Pushed in, this spool tilts a forklift's mast back; pulled out, forward. Positions in mm from the valve's front face toward the link.

- Bore 16, with 8 wide openings at 18 and 122 (tank), 32 (back port), 46 and 94 (feed), 63 and 77 (open centre), 108 (forward port). Stroke 6 each way; ports open at 1.5.
- In forward tilt, oil returning from 32 may reach tank only past a 5 mm piston inside the spool. At rest the piston's waist spans 21.25 to 30.5. Feed pressure behind its end, at 37.5, moves it 4 forward. Its spring's room, 4.7 to 18, must drain to tank.
- An M6 screw enters the front end, at -6.3, and stops at 4.7.
- Two 5 mm switch rollers, at 181 and 199, report back and forward. Each must move 0.8 before its port opens.
- Link: fork for a 9 mm tongue, 6 mm pin at 224, 1,000 N.
- 3,000 a year, in oil at 0 to 80 °C.

The piston's 5 mm bore is also the tapping size for M6, so one hole from the front end takes piston, spring and closing screw.

Four 2.5 mm holes at 25.25 mm let the returning oil in, from 1.5 mm of stroke on. Four more at 18.5 let it out into the tank neck. That neck ends at 20 and at full stroke reaches only 26, short of the port's edge at 28, so no oil gets round the piston. One 0.8 mm hole brings feed pressure behind the piston, and another drains the spring's room.

The weakest section is the 10 mm neck where bore and holes cross. About 33 mm² is left, so 1,000 N gives 30 MPa.

Both rollers rest 1 mm down the ramps of a 12 mm waist. Each then falls 0.8 mm by the time its port opens. Starting at the ramp's edge, they would fall only 0.5.

The spool is turned from 16MnCr5, milled and drilled, then case hardened. The outside is ground and the piston's bore honed.

CAD program (CadQuery, mm):

```python
"""Tilt spool."""

from math import radians, tan
import cadquery as cq

LENGTH = 140
MID = LENGTH / 2
A, B = MID - 38, MID + 38
BORE, SPOOL_D, NECK_D, CAM_D = 16, 15.98, 10, 12
NECKS = [(39.5, 51), (64.5, 75.5), (89, 100.5), (115.5, 127)]
NOTCHES = [A + 8, *NECKS[1], B - 8, B + 8]  # the centres of their round ends
TANK_NECK = (13, 20)  # never reaches port A: oil returning from there must pass the piston
BALANCE_AT, BALANCE_W, BALANCE_D = (29.5, 34, 54, 80, 85, 105.5, 110), 0.7, 15
NOTCH_D, NOTCH_FLOOR = 5, 6.5
TILT_ROLLERS, RAMP, ROLLER_LEAD = (181, 199), 3.5, 1
TONGUE_T = 9
TONGUE_L = 18
EYE_BACK = 9
PIN_D = 6
TIP = 233
PACK, STROKE = 23, 6
SEAT_FLOOR = 2
SEAT_L = (PACK - STROKE) / 2
SUNK = 0.2  # the centring spring's pack starts this far under the valve's front face
TAIL = SUNK + SEAT_FLOOR - SEAT_L
PISTON_BORE = 5
PISTON_LIFT = 4
PISTON_Z = 18
PISTON_END = 40
PISTON_PORTS, PISTON_PORT_D, PISTON_PILOT = (18.5, 25.25), 2.5, (38.75, 0.8)
PISTON_VENT = PISTON_Z - PISTON_LIFT  # drains the spring's room into the tank neck over the whole lift
THREAD_D, THREAD_L = 6, 13

# turned lands and cam
r, waist = SPOOL_D / 2, CAM_D / 2
start, end = TILT_ROLLERS[0] - ROLLER_LEAD, TILT_ROLLERS[1] + ROLLER_LEAD
spool = (
    cq.Workplane("XZ")
    .polyline([
        (0, TAIL), (r - 0.6, TAIL), (r, TAIL + 1.5), (r, start), (waist, start + RAMP),
        (waist, end - RAMP), (r, end), (r, TIP - 2), (r - 2, TIP), (0, TIP),
    ])
    .close()
    .revolve(360, (0, 0, 0), (0, 1, 0))
)

necks = [TANK_NECK, *NECKS]
grooves = [*[(*neck, NECK_D) for neck in necks], *[(z, z + BALANCE_W, BALANCE_D) for z in BALANCE_AT]]
for low, high, root in grooves:
    spool = spool.cut(
        cq.Workplane("XY", origin=(0, 0, low)).circle(BORE / 2 + 1).circle(root / 2).extrude(high - low)
    )

# the eye's flats and the metering notches on both sides
middles = [sum(neck) / 2 for neck in necks]
for side in (-1, 1):
    spool = spool.cut(
        cq.Workplane("YZ", origin=(side * TONGUE_T / 2, 0, TIP))
        .rect(BORE, 2 * TONGUE_L)
        .extrude(side * BORE)
    )
    for z in NOTCHES:
        # Each runs from the middle of the nearest neck to the centre of its round end.
        middle = min(middles, key=lambda m: abs(m - z))
        spool = spool.cut(
            cq.Workplane("YZ", origin=(side * NOTCH_FLOOR, 0, (middle + z) / 2))
            .slot2D(abs(middle - z) + NOTCH_D, NOTCH_D, 90)
            .extrude(side * BORE)
        )

# the thread's hole and the piston's room
piston_room = (
    cq.Workplane("XZ")
    .polyline([
        (0, TAIL), (THREAD_D / 2, TAIL), (THREAD_D / 2, TAIL + THREAD_L), (PISTON_BORE / 2, TAIL + THREAD_L),
        (PISTON_BORE / 2, PISTON_END),
        (0, PISTON_END + PISTON_BORE / 2 / tan(radians(118 / 2))),  # the piston rests in the drill's point
    ])
    .close()
    .revolve(360, (0, 0, 0), (0, 1, 0))
)
spool = spool.cut(piston_room)

# the eye
spool = spool.cut(
    cq.Workplane("YZ", origin=(0, 0, TIP - EYE_BACK)).circle((PIN_D + 0.2) / 2).extrude(BORE, both=True)
)

# the piston's ports, pilot and vent
for plane in ("YZ", "XZ"):
    for z in PISTON_PORTS:
        spool = spool.cut(
            cq.Workplane(plane, origin=(0, 0, z)).circle(PISTON_PORT_D / 2).extrude(BORE, both=True)
        )
for z in (PISTON_PILOT[0], PISTON_VENT):
    spool = spool.cut(
        cq.Workplane("YZ", origin=(0, 0, z)).circle(PISTON_PILOT[1] / 2).extrude(BORE / 2)
    )

result = spool
```
